This is the rear half of a round delivery robot's lower cover, on the side that travels first. Datum: the body's axis at floor level, y to the rear.

- It meets the front half at y = 0 and a light ring of 243 mm radius at z = 234.5.
- Fixings: M4 threads in a deck's top face (z = 226) at x = ±120, y = 172; M3 threads in upright tabs at x = ±241, y = 11, z = 170.
- A laser scanner needs a clear band from z = 189 to 205, 75 degrees to each side.
- A charging block, 96 x 56 mm, shows through at z = 108. Three sensor sleeves, 38 x 15 mm, sit at z = 166, straight back and 47 degrees to each side.
- Two stick-on rubber switching edges: one 15 mm wide and 10 mm high at z = 146, one 20 mm wide and 20 mm high at z = 53 that needs an upright seat. Their plugs pass 11 mm holes.
- Pressed with 160 N at either edge. Moulds have no side cores. 2,000 a year.

The skirt is a half barrel in 3.5 mm ABS, 250 mm in radius at its belly and tucked in to 226 mm at the foot. Pulled upward it would lock on its core. Pulled level toward the rear, it comes free.

The tucked foot is no seat for the lower edge, which would lean with it. So a chin of 240 mm radius runs straight down from about z = 64, where the skirt passes that radius. Draft lifts its underside by 2.2 mm on the way to straight back. Begun level with the skirt's foot, at z = 43, it would end at 45.2, and the edge, which reaches down to 43, would hang over by 2.2 mm. So the underside and the floor of the hollow behind it lie 2.2 mm lower: the seat reaches down to 43 straight back, and toward its ends the chin hangs up to 1.8 mm below the skirt's foot. With its 20 mm edge on, it reaches 260 mm, as far as the upper edge on the belly.

The scanner slot runs 76 degrees to each side, from z = 187 to 207. It leaves a 27 mm strip above it that would sag on its own. The two deck lugs sit on that strip, inside the slot's span, and hold it.

At the seams, pairs of ribs reach in to the tabs, so the M3 screws don't pull the wall inward. Slot, block window and sensor openings are moulded. Screw holes cross the pull and the round plug holes lie 20 degrees off it, so both are drilled in a jig.

The model, in CadQuery:

```python
"""Rear skirt."""

from math import cos, degrees, hypot, radians, sin, tan
import cadquery as cq

WALL = 3
SKIRT_WALL = 3.5
SEAM = 0.6
DRAFT, RIB_DRAFT = 1, 0.6
COVE = 1.5
RIB_COVE = 0.75
FAR = 300  # beyond the body
SKIRT = ((226, 43), (236, 55), (244, 84), (249, 130), (250, 162), (247.5, 202), (243.5, 234))  # radius, height
SKIRT_SEAM_Z = 179
BEZEL_Z = 166
BEZEL_BEARINGS = (-47, 0, 47)  # degrees from straight back
RANGER = (34, 11, 22)  # width, height, length
SCAN_SLOT = (76, 187, 207)  # half angle, foot, top
SAFETY_EDGE = (65, 146, 15, 10)  # half angle, middle, width, height over the skirt
FOOT_EDGE = (62, 53, 20, 20)  # half angle, middle, width, height over the chin
CHIN_R, CHIN_X, CHIN_ROOT_Y, CHIN_H = 240, 218, 30, 36  # the upright seat of the foot edge
CHIN_Z = 40.8  # its underside at the root; draft lifts it to 43, the foot edge's lower side, straight back
TAIL_L = 8
TAIL_HOLE = 11
BLOCK = (96, 56, 17)
BLOCK_Y = 228
BLOCK_Z = 108
DECK_Z = 222
DECK_T = 4
DECK_TOP = DECK_Z + DECK_T
TAB_HOLES = 11
TAB_LEG = 52
SKIRT_TAB_X = 241
SKIRT_LUG = (120, 172)
CLEAR = {2: 2.4, 3: 3.4, 4: 4.5, 5: 5.5, 6: 6.6}  # ISO 273 clearance holes
SUNK_M3 = 6.8  # countersink for ISO 10642 M3
SIDES = (1, -1)


def polar(r, bearing):
    return r * sin(radians(bearing)), -r * cos(radians(bearing))


def pair(x, y):
    return [(x, y), (-x, y)]


def slope(angle):
    return tan(radians(angle))


def across(profile, z):
    """The first coordinate of a spline at the height z."""
    curve, low, high = cq.Edge.makeSpline([cq.Vector(*p) for p in profile]), 0, 1
    for _ in range(24):
        middle = (low + high) / 2
        low, high = (middle, high) if curve.positionAt(middle).y < z else (low, middle)
    return curve.positionAt(low).x


def inset(profile, depth):
    """A rising profile moved toward the axis by depth, square to itself."""
    near = [(profile[max(k - 1, 0)], profile[min(k + 1, len(profile) - 1)]) for k in range(len(profile))]
    return [(r - depth * hypot(1, (b[0] - a[0]) / (b[1] - a[1])), z) for (r, z), (a, b) in zip(profile, near)]


def skin(profile, depth=0.0, past=0.0):
    """The round body that lies depth under a profile, run straight on past both ends."""
    points = inset(profile, depth)
    rings = [cq.Wire.makeCircle(r, cq.Vector(0, 0, z), cq.Vector(0, 0, 1)) for r, z in points]
    body = cq.Workplane(obj=cq.Solid.makeLoft(rings))
    if past:
        for (r, z), length in ((points[0], -past), (points[-1], past)):
            body = body.union(cq.Workplane("XY", origin=(0, 0, z)).circle(r).extrude(length))
    return body


def swept(section, start=0, end=360):
    """A polygon of (radius, height) turned from one bearing to another."""
    way = cq.Vector(*polar(1, start), 0)
    plane = cq.Plane(cq.Vector(0, 0, 0), way, way.cross(cq.Vector(0, 0, 1)))
    return cq.Workplane(plane).polyline(section).close().revolve(end - start, (0, 0), (0, 1))


def drafted(y, at, width, depth, corner, length, angle):
    """A rounded block that starts upright at y, with its middle at (x, z), and narrows by the angle on its way back."""
    root, tip = (
        cq.Sketch().rect(width - 2 * less, depth - 2 * less).vertices().fillet(max(corner - less, 0.5))
        for less in (0, length * slope(angle))
    )
    return (
        cq.Workplane("XZ", origin=(at[0], y, at[1]))
        .placeSketch(root, tip.moved(cq.Location(cq.Vector(0, 0, -length))))
        .loft(ruled=True)
    )


def inside_corners(part, where, shortest=10, bluntest=30):
    """The sharp inside edges of a moulding; where picks them by their middles."""
    solid = part.solids().val()

    def inside(edge):
        middle = edge.positionAt(0.5)
        if edge.Length() <= shortest or not where(middle):
            return False
        n = [face.normalAt(middle).normalized() for face in edge.ancestors(solid, "Face")]
        return degrees(n[0].getAngle(n[-1])) > bluntest and solid.isInside(middle + (n[0] - n[-1]) * 0.05)

    return part.edges().filter(inside)


def lug(z, radius, length, thick=WALL):
    """A flat lug with a round end at a screw; it widens toward its root."""
    x, y = radius * cos(radians(3)), radius * sin(radians(3))
    root = radius + length * slope(3)
    return (
        cq.Workplane("XY", origin=(0, 0, z))
        .moveTo(x, y)
        .threePointArc((0, radius), (-x, y))
        .lineTo(-root, -length)
        .lineTo(root, -length)
        .close()
        .extrude(thick)
    )


def tongue(at, z, radius, length):
    """A lug that lies along the mould's pull, over a plate's face at z: both faces have draft, and it stands on two ribs."""
    ease = slope(RIB_DRAFT)
    return (
        cq.Workplane("YZ")
        .polyline([(-length, 0), (radius, (length + radius) * ease), (radius, WALL - radius * ease), (-length, WALL + length * ease)])
        .close()
        .extrude(2 * radius, both=True)
        .intersect(lug(-WALL, radius - 0.1, length - 1, 3 * WALL))
        .union(cq.Workplane("XY").pushPoints(pair(3, 3 - length)).box(1.2, length, 1, centered=(True, False, False)))
        .rotate((0, 0, 0), (0, 0, 1), 180)
        .translate((*at, z))
    )


def sunk(at, side):
    """The hole of a countersunk M3 screw whose head is at the place and looks to the side."""
    depth = (SUNK_M3 - CLEAR[3]) / 2
    section = [(-9, 0), (-9, CLEAR[3] / 2), (-depth, CLEAR[3] / 2), (2, SUNK_M3 / 2 + 2), (2, 0)]
    return (
        cq.Workplane("XY", origin=at)
        .polyline([(side * x, r) for x, r in section])
        .close()
        .revolve(360, (0, 0), (1, 0))
    )


SKIRT_SCREW_Z = DECK_Z - TAB_LEG


def half_shell():
    """The rear half of the shell, with two ribs for each joining tab."""
    rear = cq.Workplane("XY", origin=(0, SEAM / 2, 0)).box(2 * FAR, FAR, FAR, centered=(True, False, False))
    pads = cq.Workplane("XY")
    for side in SIDES:
        for rise in (4.5, -4.5):
            pads = pads.add(drafted(0, (side * (SKIRT_TAB_X + 18), SKIRT_SCREW_Z + rise), 40, 1.8, 0.5, 60, -RIB_DRAFT))
    pads = (
        pads.combine()
        .cut(cq.Workplane("XY").box(2 * SKIRT_TAB_X, 2 * FAR, 4 * FAR))
        .intersect(rear)
        .intersect(skin(SKIRT, SKIRT_WALL / 2))
    )
    shell = skin(SKIRT).cut(skin(SKIRT, SKIRT_WALL, 5)).intersect(rear).union(pads)
    return inside_corners(shell, lambda at: abs(at.x) > SKIRT_TAB_X).fillet(RIB_COVE)


def skirt_half():
    r = across(SKIRT, SKIRT_SEAM_Z)
    groove = [(r + out, SKIRT_SEAM_Z + rise) for out, rise in ((-0.6, -0.3), (1, -1), (1, 1), (-0.6, 0.3))]
    shell = half_shell().cut(swept(groove, 90, 270))
    for at in pair(*SKIRT_LUG):
        shell = shell.union(tongue(at, DECK_TOP, 8, 55).intersect(skin(SKIRT, SKIRT_WALL / 2)))
    return inside_corners(shell, lambda at: at.z > DECK_TOP + WALL).fillet(COVE)


def skirt_holes():
    x = round(across(SKIRT, SKIRT_SCREW_Z) - 0.7, 1)
    screws = [sunk((side * x, TAB_HOLES, SKIRT_SCREW_Z), side) for side in SIDES]
    lugs = (
        cq.Workplane("XY", origin=(0, 0, DECK_TOP - WALL - 1))
        .pushPoints(pair(*SKIRT_LUG))
        .circle(CLEAR[4] / 2)
        .extrude(2 * WALL + 2)
    )
    return [*screws, lugs]


def tail_hole(r, bearing, z):
    plane = cq.Plane(origin=(*polar(r + 1, bearing), z), xDir=(0, 0, 1), normal=(*polar(1, bearing), 0))
    return cq.Workplane(plane).circle(TAIL_HOLE / 2).extrude(-TAIL_L)


def bezel_openings():
    middle = across(SKIRT, BEZEL_Z) - SKIRT_WALL / 2
    openings = []
    for a in BEZEL_BEARINGS:
        x, y = polar(middle, a)
        width = (RANGER[0] + 6) * abs(cos(radians(a))) + SKIRT_WALL * abs(sin(radians(a)))
        openings.append(drafted(-y - 25, (x, BEZEL_Z), width, RANGER[1] + 4.5, 4, 50, -DRAFT))
    return openings


def rear_skirt_openings():
    half, foot, top = SCAN_SLOT
    slot = swept([(235, foot + 1), (255, foot - 1), (255, top + 1), (235, top - 1)], 180 - half, 180 + half)
    return [slot, drafted(BLOCK_Y, (0, BLOCK_Z), BLOCK[0] + 1.5, BLOCK[1] + 1.5, 8, 30, -DRAFT), *bezel_openings()]


def chin(depth=0.0):
    """Where the rear skirt runs straight down and isn't tucked in; with depth, what lies so far behind its faces."""
    return drafted(
        CHIN_ROOT_Y,
        (0, CHIN_Z + CHIN_H / 2),
        2 * (CHIN_X - depth),
        CHIN_H - 2 * depth,
        6 - depth,
        CHIN_R + 1 - CHIN_ROOT_Y,
        RIB_DRAFT,
    ).intersect(cq.Workplane("XY").circle(CHIN_R - depth).extrude(FAR))


skirt = skirt_half().union(chin().cut(skin(SKIRT, SKIRT_WALL / 2, 5)))
for opening in (chin(SKIRT_WALL), *rear_skirt_openings()):
    skirt = skirt.cut(opening)
# The cove runs round the chin's hollow; outside, the chin's ends meet the skirt at a blunt angle.
skirt = inside_corners(skirt, lambda at: at.y > CHIN_R - 2 * SKIRT_WALL and at.z < CHIN_Z + CHIN_H).fillet(COVE)

edge_tail = tail_hole(across(SKIRT, SAFETY_EDGE[1]), 160, SAFETY_EDGE[1])
foot_tail = tail_hole(CHIN_R, 200, FOOT_EDGE[1] + 3)
for hole in (*skirt_holes(), edge_tail, foot_tail):
    skirt = skirt.cut(hole)

result = skirt
```
